- Closes a truck's sensor housing, and carries the navigation sensor, which is levelled and exchanged from above.
- Datum: the housing's front face and centre line; distances run back.
- Housing: 232 mm long, 330 wide, front corners rounded to 27.
- Four M6 pillars, at 28 and 210, ±138.
- Sensor plate: three M5 screws on a 44 mm radius about (92, 0), one straight forward, the others 62° either side of straight back. Its lead, with a 15 mm plug, comes up at (172, 0).
- Signal lamps stand 40 out from both flanks. They are 96 long, centred at 168, and need shelter from knocks from above.
- A hand may push on it with 300 N.
- Yearly need: 300.

The sensor should keep its level when someone leans on the housing, so the lid is a flat plate of S235, 6 mm thick, and not a thin folded cover. It is laser cut in one pass.

Its outline follows the housing, and grows a wing over each lamp. The wings reach 232 mm from the centre line, 27 mm beyond the lenses at 205. They run from 112 to 220 mm back, past both ends of the 96 mm lamps. What comes down from above hits steel first.

The sensor's three holes are tapped M5, so it can be levelled and taken off without opening the housing. The four pillar holes are plain, 6.6 mm. The lead's hole is 18 mm, which lets the plug through.

All outer corners are rounded, and the edges broken by 0.25 mm, because hands reach them.

CAD program (CadQuery, mm):

```python
"""Head lid. x runs back from a point 100 ahead of the housing's front face, so that face lies at x = 100; y runs from the centre line, z up from the lid's underside."""

import math
import cadquery as cq

SIDES = (-1, 1)  # the two sides of the centre line
BREAK = 0.25  # chamfer on the cut edges that a hand meets, where the piece is too large to tumble
PLUG_HOLE = 18  # every lead's way passes its moulded M12 plug (IEC 61076-2-101, 15 across) and takes a split grommet
HEAD_X = (100, 332)
HEAD_HALF = 165
HEAD_R = 27
HEAD_T = 6
WING_X, WING_HALF = (212, 320), 232
LID_SCREWS = [(x, s * 138) for x in (128, 310) for s in SIDES]
DOME_X = 192
LEVEL_R = 44
DOME_WAY_X = 272


def clear(d):
    """Clearance hole for a metric screw, ISO 273 medium."""
    return {3: 3.4, 4: 4.5, 5: 5.5, 6: 6.6, 8: 9, 10: 11, 12: 13.5, 16: 17.5}[d]


def polar(radius, angles, centre=(0, 0)):
    return [
        (centre[0] + radius * math.cos(math.radians(a)), centre[1] + radius * math.sin(math.radians(a)))
        for a in angles
    ]


LEVEL_SCREWS = polar(LEVEL_R, (-62, 62, 180), (DOME_X, 0))

# corners of one flank: x, y, radius
flank = [
    (HEAD_X[0], HEAD_HALF, HEAD_R),
    (WING_X[0] - 16, HEAD_HALF, 6),
    (WING_X[0], WING_HALF, 12),
    (WING_X[1], WING_HALF, 8),
    (HEAD_X[1], HEAD_HALF, 6),
]
corners = flank + [(x, -y, r) for x, y, r in reversed(flank)]

lid = cq.Workplane("XY").polyline([(x, y) for x, y, r in corners]).close().extrude(HEAD_T)
for x, y, r in corners:
    lid = lid.edges("|Z").edges(cq.selectors.NearestToPointSelector((x, y, HEAD_T / 2))).fillet(r)

lid = (
    lid.faces("|Z").edges().chamfer(BREAK)
    .faces(">Z").workplane(origin=(0, 0, 0))
    .pushPoints(LID_SCREWS).hole(clear(6))
    .pushPoints(LEVEL_SCREWS).hole(5)
    .pushPoints([(DOME_WAY_X, 0)]).hole(PLUG_HOLE)
)

result = lid
```
